Each guide rod of a robot's wheel suspension needs an anchor at its lower end, on a 1.5 mm steel housing floor. With the rod's axis on that floor as datum, two M6 studs stand up 31 mm rearward and 9 mm to either side, a service hatch begins 19 mm forward, the housing's end wall is 46.5 mm rearward, and the floor ends 17.5 mm outboard. This is the rear rod of a wheel; at the front rod the foot is turned half round, and forward and rearward change places. The rod is 12 mm across with an M6 thread in its end; it must be free to shift 0.5 mm any way until the sliding block has set its spacing, and then hold 315 N sideways, while a 22 mm rubber ring rests round its base. Yearly need: 1,600.

A welded or fixed anchor would force the rods to the housing's tolerance and bind the slide. This foot floats instead: its two stud holes are 7 mm, which gives an M6 stud 0.5 mm all round. Once the block has set the rods, the nuts are drawn down and friction holds.

Sideways, 315 N acts 31 mm from the studs. Over their 18 mm pitch that makes about 540 N a stud, plus 160 N direct. A nut that clamps with 5 kN holds about 750 N at a friction of 0.15.

The plate is 2 mm DC01, laser-cut flat and zinc plated. It is 34 mm wide and reaches 15 mm forward, 4 mm short of the hatch, which still backs the whole rubber ring. Rearward it reaches 41 mm, past the studs. A 6 mm hole on the rod's axis takes a pressed-in M6 stud for the rod.

The part in FreeCAD (millimetres):

```python
"""Rod foot. Floats 0.5 on its studs, so that the axle block sets the rods' spacing before the nuts are drawn down."""

import FreeCAD as App
import Part
from FreeCAD import Vector

BRACKET_T = 2
FOOT_W, FOOT_TOE, FOOT_HEEL, FOOT_STUDS = 34, 15, 41, [(x, 31) for x in (9, -9)]  # about a rod


def holes(shape, places, d, depth):
    """Cuts round holes that reach depth to each side of the XY plane."""
    for x, y in places:
        shape = shape.cut(Part.makeCylinder(d / 2, 2 * depth, Vector(x, y, -depth)))
    return shape


foot = Part.makeBox(FOOT_W, FOOT_TOE + FOOT_HEEL, BRACKET_T, Vector(-FOOT_W / 2, -FOOT_TOE, 0))
corners = [e for e in foot.Edges if e.BoundBox.ZLength > BRACKET_T / 2]
foot = foot.makeFillet(4, corners)
foot = holes(foot, [(0, 0)], 6, BRACKET_T)
foot = holes(foot, FOOT_STUDS, 7, BRACKET_T)

result = foot
Part.show(result)
```
